Needed: 550,000 a year, 11 for each heat sink. This fin stands near the side of a stack and gives about 3.3 W to air blown along it.

Datum: middle of the base's length, on its top face; mm.

- The nickel-plated base ends at x = ±59.5. The foot is soldered to it and should form a nearly closed floor.
- Pegs on the base, 2.8 in diameter and 0.5 high, stand at x = ±18.5.
- A screw head, 8.2 in diameter, stands at x = -53.75 and floats 0.5.
- Fins stand at 1.45 pitch and must lock together without play. Stack height is 20.4.
- Lock points: x = ±12 and ±39.5 on top, ±27.5 at the foot. At each, the fin in front offers a tooth 1.1 wide on a ledge 1.8 wide, 0.3 below the stack's outer face. The fin behind lays a nose 2.4 wide, reaching 0.7 forward of this fin's rear face.

At over half a million a year this is work for a progressive die. I use 0.3 mm aluminium 1050-H14 strip, nickel plated beforehand so that the foot takes solder.

The fin runs from x = -47.5 to 59. That leaves 1.65 mm to the screw head at its worst float, and 0.5 mm to the base's end.

One fold makes the foot, which reaches 1.53 mm forward and bears on the round of the next fin's fold; that sets the pitch. Two 3 mm gaps let the pegs in. On top, four flanges 7.2 mm wide do the same spacing.

Every lock has a 2.4 mm nose with a 1.2 mm eye for the neighbour's tooth. A 0.4 mm slit leaves two hooks behind that tooth. At the fold, a notch 2.6 mm wide takes the nose from behind, and this fin's own ledge and tooth stand in it. All folds go one way, at an inside radius of one thickness. The upper corners are rounded to 2.5 mm.

CAD program (CadQuery, mm):

```python
"""Outer fin."""

import math

import cadquery as cq

LENGTH = 119
HEIGHT = 25
BASE_T = 3
CONTACT_T = 1.6
FIN_PITCH, FIN_T, FIN_R = 1.45, 0.3, 2.5
FIN_H = HEIGHT - BASE_T - CONTACT_T
FOLD = 2 * FIN_T  # outside radius of the folds
REACH = FIN_PITCH + 0.08  # a flange bears on the round of the next fin's fold
FIN_END = 59
WIDE_SEAT = -47.5
OUTER = (WIDE_SEAT, FIN_END)
TOP_LOCKS, FOOT_LOCKS, LOCK_W = (-39.5, -12, 12, 39.5), (-27.5, 27.5), 7.2
FOOT_GAPS, GAP_W = (-18.5, 18.5), 3
NOSE_W, NOSE_L, EYE_W, SLIT_W, NOTCH_PLAY = 2.4, 0.7, 1.2, 0.4, 0.1
LEDGE_W, TOOTH_W = 1.8, 1.1
NOTCH_W = NOSE_W + 2 * NOTCH_PLAY
LOCK_CUTS = [(NOTCH_W, NOSE_L + NOTCH_PLAY), (EYE_W, FIN_PITCH + FIN_T), (SLIT_W, FIN_PITCH + NOSE_L + FIN_T)]  # notch, eye, slit
TOOTH_STEPS = [(LEDGE_W, FOLD - FIN_T), (TOOTH_W, FOLD)]


def along(xs, y=0):
    return [(x, y) for x in xs]


def blocks(xs, width, reach):
    """Blocks across the fin's lower edge, that far forward of its back."""
    return cq.Workplane("XY").pushPoints(along(xs)).rect(width, 2 * reach).extrude(HEIGHT, both=True)


def flange(middles, width, locks, gaps=()):
    """Flanges on a fin's lower edge: each reaches the next fin, and has a nose at every lock."""
    outside = FOLD * math.sqrt(0.5)
    inside = (FOLD - FIN_T) * math.sqrt(0.5)
    part = (
        cq.Workplane("YZ")
        .moveTo(-REACH, 0)
        .lineTo(-FOLD, 0)
        .threePointArc((-FOLD + outside, FOLD - outside), (0, FOLD))
        .lineTo(-FIN_T, FOLD)
        .threePointArc((-FOLD + inside, FOLD - inside), (-FOLD, FIN_T))
        .lineTo(-REACH, FIN_T)
        .close()
        .extrude(LENGTH, both=True)
        .intersect(blocks(middles, width, HEIGHT))
    )
    noses = cq.Workplane("XY").pushPoints(along(locks, -FIN_PITCH)).rect(NOSE_W, 2 * NOSE_L).extrude(FIN_T)
    part = part.union(noses)
    for cut_w, cut_l in LOCK_CUTS:
        part = part.cut(blocks(locks, cut_w, cut_l))
    if gaps:
        part = part.cut(blocks(gaps, GAP_W, HEIGHT))
    return part


def fin(start, end):
    middle = (start + end) / 2
    # upright face, with a ledge and a tooth at every lock
    part = (
        cq.Workplane("XZ")
        .center(middle, FIN_H / 2)
        .rect(end - start, FIN_H - 2 * FOLD)
        .extrude(FIN_T)
        .edges("|Y and >Z")
        .fillet(FIN_R)
    )
    for step_w, step_h in TOOTH_STEPS:
        teeth = (
            cq.Workplane("XZ")
            .pushPoints(along(TOP_LOCKS, FIN_H - FOLD) + along(FOOT_LOCKS, FOLD))
            .rect(step_w, 2 * step_h)
            .extrude(FIN_T)
        )
        part = part.union(teeth)
    foot = flange([middle], end - start, FOOT_LOCKS, FOOT_GAPS)
    top = flange(TOP_LOCKS, LOCK_W, TOP_LOCKS).mirror("XY", (0, 0, FIN_H / 2))
    return part.union(foot).union(top)


result = fin(*OUTER)
```
